- Chassis plate of a micro servo: it sets the distances between motor, gear pin and output shaft, each within a 0.04 mm zone.
- Datum: centre of the plate's underside, z up.
- Motor below at x = 5.6: nose 3 x 0.8 mm, flats 8 mm apart facing ±x.
- Gear pin, 1 mm, fixed at x = 0.6 from z = -0.8 upward. A gear 8.25 mm across runs on it from z = 0.95.
- Potentiometer below at x = -5.4, 7 mm across its flats. Its 1.5 mm shaft turns here under 34 N sideways; a gear rests round it at z = 1.75.
- Case rebate: 21.9 x 11.1 mm. The top cover closes it at z = 0.85; its mouth has ends of 5.15 mm radius at x = ±5.4, 5.25 mm round the output.
- Screws, 1.2 mm, pass at (±9.9, ±4.5).
- Circuit board's top at z = -12.1, with 1 mm edge notches at x = -6.15, y = ±4.25.
- -20 to 60 °C, greased. 60,000 a year.

Three shafts meet here, and their distances decide how the gears mesh. Moulding gives the shape cheaply, but not a 0.04 mm position, so the three seats are reamed in one jig: 3.02 mm for the nose, 0.99 mm to grip the pin and 1.54 mm for the turning shaft. PA6-GF30 is stiff enough for a 0.8 mm plate.

Low bosses at z = 0.95 and 1.75 are the gears' thrust faces. The shaft's boss also lengthens its bearing.

A rim 0.9 mm high locates the cover's mouth, with small ribs that crush to take out the play. Four crush pips let the cover clamp the plate without exact heights.

Underneath, walls 2.6 mm deep key the potentiometer's flats and one flat of the motor. Two posts 12.1 mm long carry the board, and their pointed pilots find its notches first. The gate sits on a pad inside the rim, so the outer edge stays clean for the rebate.

The part in CadQuery (millimetres):

```python
"""Gear deck."""

import cadquery as cq

BASE_H, CASE_H = 4.2, 11.3  # bottom cover and middle case
COVER_Z = BASE_H + CASE_H
CORE_DRAFT = 0.5
INSIDE_R = 0.2  # inside corners of the mouldings
REBATE_L = 21.9
REBATE_W = 11.1
REBATE_DEPTH = 0.85
REBATE_PLAY = 0.15  # the deck is so much smaller than the rebate
SCREW_CLEAR_D = 1.4
FACE = [0.8, 0.8, 1.25, 3.45]  # of the four wheels
CENTRES, MOTOR_CENTRES = 6, 5
OUT_X = -5.4
PIN_X = OUT_X + CENTRES
MOTOR_X = PIN_X + MOTOR_CENTRES
PIN_D, POT_SHAFT_D = 1, 1.5  # the two gear shafts
RUNNING_PLAY = 0.04
LIGHT_PRESS = 0.01  # interference on the steel shafts
RIB_R = 0.3
RIB_CRUSH = 0.04
WHEEL_GAP = 0.15
DECK_T = 0.8
DECK_Z = COVER_Z - REBATE_DEPTH
DECK_RIM_H, DECK_RIM_PLAY = 0.9, 0.03
DECK_WALL, DECK_WALL_H = 0.8, 2.6
DECK_NOTCH = 1.7
DECK_GATE_X, DECK_GATE_PAD_D = 9.3, 1.8  # a pad inside the rim takes the gate, in the empty room beyond the motor pinion
PIP_X, PIP_Y, PIP_D = 8.4, 5, 0.7  # four crush pips, on which the top cover clamps the deck
SEAT_PLAY = 0.1  # bond line beside motor and potentiometer
NOSE_PLAY, NOSE_LEAD_IN, SHAFT_LEAD_IN = 0.02, 0.15, 0.3
PIN_BOSS_D, SHAFT_BOSS_D = 2.8, 3.2
KEY_WALL_X = OUT_X - 2  # where the walls beside the potentiometer begin
PIN_DEPTH = 0.8
PIN_PILOT_D, PIN_PILOT_DEPTH, PIN_LEAD_IN = 0.9, 0.8, 0.15  # the pilot goes on beyond the pin's reamed seat
BOARD_POST_X, BOARD_POST_Y, BOARD_POST_L, BOARD_POST_W = -5.3, 4.25, 3.8, 1.15  # two posts carry the board's lead end
BOARD_PILOT_X, BOARD_PILOT_D = -6.15, 0.9  # their pilots find the board before the legs and terminals do
BOARD_PILOT_TIP_D, BOARD_PILOT_TIP_L = 0.4, 0.7
FIRST_Z = DECK_Z + DECK_T + WHEEL_GAP
SECOND_Z = FIRST_Z + FACE[0] + WHEEL_GAP
COLLAR_H = WHEEL_GAP
GEAR_ROOM_R = 5.15
LUG_ROOM_R = 5.25
MOTOR_D = 10
MOTOR_FLATS = 8
MOTOR_L = 12
MOTOR_NOSE_D = 3
POT_FLATS = 7
BOARD_T = 0.8
INSULATOR_T = 0.1
BOARD_Z = DECK_Z - MOTOR_L - INSULATOR_T - BOARD_T


def crush_rib(height):
    """An upright rib whose top tapers as its lead-in."""
    return (
        cq.Workplane("XZ")
        .polyline([(0, 0), (RIB_R, 0), (RIB_R, height - RIB_R), (RIB_R / 2, height), (0, height)])
        .close()
        .revolve(360, (0, 0, 0), (0, 1, 0))
    )


def gear_room_outline(inset=0):
    """The mouth of the top cover, a little wider round the output."""
    return (
        cq.Sketch()
        .slot(-2 * OUT_X, 2 * (GEAR_ROOM_R - inset))
        .push([(OUT_X, 0)])
        .circle(LUG_ROOM_R - inset)
        .reset()
        .clean()
    )


motor_wall = MOTOR_X - MOTOR_FLATS / 2 - SEAT_PLAY
key_w = POT_FLATS + 2 * SEAT_PLAY
post_h = DECK_Z - BOARD_Z - BOARD_T

notches = (
    cq.Workplane("XY")
    .rarray(REBATE_L, REBATE_W, 2, 2)
    .rect(2 * DECK_NOTCH + 0.1, 2 * DECK_NOTCH + 0.1)
    .extrude(DECK_T)
    .edges("|Z")
    .fillet(SCREW_CLEAR_D / 2)
)
deck = cq.Workplane("XY").rect(REBATE_L - REBATE_PLAY, REBATE_W - REBATE_PLAY).extrude(DECK_T).cut(notches)

# rim that locates the top cover, with the gate's pad, and the thrust faces of the first and the second gear
rim = (
    cq.Workplane("XY", origin=(0, 0, DECK_T))
    .placeSketch(gear_room_outline(DECK_RIM_PLAY))
    .extrude(DECK_RIM_H)
    .faces(">Z")
    .edges()
    .chamfer(0.3)
)
tray_r = GEAR_ROOM_R - DECK_RIM_PLAY - DECK_WALL
gate_pad = cq.Workplane("XY", origin=(DECK_GATE_X, 0, DECK_T)).circle(DECK_GATE_PAD_D / 2).extrude(DECK_RIM_H)
tray = (
    cq.Workplane("XY", origin=(0, 0, DECK_T))
    .slot2D(-2 * OUT_X + 2 * tray_r, 2 * tray_r)
    .extrude(DECK_RIM_H)
    .cut(gate_pad)
    .faces("<Z")
    .edges()
    .fillet(INSIDE_R)
)
pin_boss = cq.Workplane("XY", origin=(PIN_X, 0, DECK_T)).circle(PIN_BOSS_D / 2).extrude(WHEEL_GAP)
shaft_boss = (
    cq.Workplane("XY", origin=(OUT_X, 0, DECK_T))
    .circle(SHAFT_BOSS_D / 2)
    .extrude(SECOND_Z - COLLAR_H - DECK_Z - DECK_T)
)
deck = deck.union(rim).cut(tray).union(pin_boss).union(shaft_boss)

# ribs take out the rim's play, and the screws clamp the deck on its pips
rib = crush_rib(DECK_RIM_H - 0.2).val()
for x, room_r, start in ((OUT_X, LUG_ROOM_R, 100), (-OUT_X, GEAR_ROOM_R, -80)):
    ribs = (
        cq.Workplane("XY", origin=(x, 0, DECK_T))
        .polarArray(room_r + RIB_CRUSH - RIB_R, start, 160, 3)
        .eachpoint(lambda loc: rib.moved(loc), useLocalCoordinates=True)
    )
    deck = deck.union(ribs)
pip = cq.Solid.makeCone(PIP_D / 2, PIP_D / 3, REBATE_DEPTH + RIB_CRUSH - DECK_T)
pips = (
    cq.Workplane("XY", origin=(0, 0, DECK_T))
    .rarray(2 * PIP_X, 2 * PIP_Y, 2, 2)
    .eachpoint(lambda loc: pip.moved(loc), useLocalCoordinates=True)
)
deck = deck.union(pips)

# walls that key the potentiometer's and the motor's flats, and the pin's boss
wall_l = motor_wall - KEY_WALL_X
key_room = (
    cq.Workplane("XY", origin=(KEY_WALL_X, 0, 0))
    .center((wall_l - DECK_WALL) / 2, 0)
    .rect(wall_l - DECK_WALL, key_w)
    .extrude(-DECK_WALL_H)
)
motor_room = (
    cq.Workplane("XY", origin=(motor_wall + MOTOR_FLATS / 2, 0, 0))
    .rect(MOTOR_FLATS, MOTOR_D)
    .extrude(-DECK_WALL_H)
)
walls = (
    cq.Workplane("XY", origin=(KEY_WALL_X + wall_l / 2, 0, 0))
    .rect(wall_l, key_w + 2 * DECK_WALL)
    .extrude(-DECK_WALL_H)
    .cut(key_room)
    .union(cq.Workplane("XY", origin=(PIN_X, 0, 0)).circle(PIN_BOSS_D / 2).extrude(-DECK_WALL_H))
    .cut(motor_room)
    .edges("<Z")
    .filter(lambda e: abs(abs(e.Center().y) - key_w / 2) < 0.01)
    .chamfer(0.3)
)
deck = deck.union(walls)

# the board's posts, with their pointed pilots
posts = (
    cq.Workplane("XY")
    .pushPoints([(BOARD_POST_X, -BOARD_POST_Y), (BOARD_POST_X, BOARD_POST_Y)])
    .slot2D(BOARD_POST_L, BOARD_POST_W)
    .extrude(-post_h, taper=CORE_DRAFT)
)
pilot = (
    cq.Workplane("XZ")
    .polyline([
        (0, 0),
        (BOARD_PILOT_D / 2, 0),
        (BOARD_PILOT_D / 2, -BOARD_T),
        (BOARD_PILOT_TIP_D / 2, -BOARD_T - BOARD_PILOT_TIP_L),
        (0, -BOARD_T - BOARD_PILOT_TIP_L),
    ])
    .close()
    .revolve(360, (0, 0, 0), (0, 1, 0))
    .val()
)
pilots = (
    cq.Workplane("XY", origin=(0, 0, -post_h))
    .pushPoints([(BOARD_PILOT_X, -BOARD_POST_Y), (BOARD_PILOT_X, BOARD_POST_Y)])
    .eachpoint(lambda loc: pilot.moved(loc), useLocalCoordinates=True)
)
deck = deck.union(posts).union(pilots)

# seats of the three shafts
deck = (
    deck.copyWorkplane(cq.Workplane("YX", origin=(MOTOR_X, 0, 0)))
    .pushPoints([(0, 0)])
    .cskHole(MOTOR_NOSE_D + NOSE_PLAY, MOTOR_NOSE_D + 2 * NOSE_LEAD_IN, 90, DECK_T)
    .copyWorkplane(cq.Workplane("YX", origin=(OUT_X, 0, 0)))
    .pushPoints([(0, 0)])
    .cskHole(POT_SHAFT_D + RUNNING_PLAY, POT_SHAFT_D + 2 * SHAFT_LEAD_IN, 90, SECOND_Z - DECK_Z)
    .copyWorkplane(cq.Workplane("XY", origin=(PIN_X, 0, DECK_T + WHEEL_GAP)))
    .pushPoints([(0, 0)])
    .cskHole(PIN_D - LIGHT_PRESS, PIN_D + 2 * PIN_LEAD_IN, 60, DECK_T + WHEEL_GAP + PIN_DEPTH)
    .pushPoints([(0, 0)])
    .hole(PIN_PILOT_D, DECK_T + WHEEL_GAP + PIN_DEPTH + PIN_PILOT_DEPTH)
)

result = deck
```
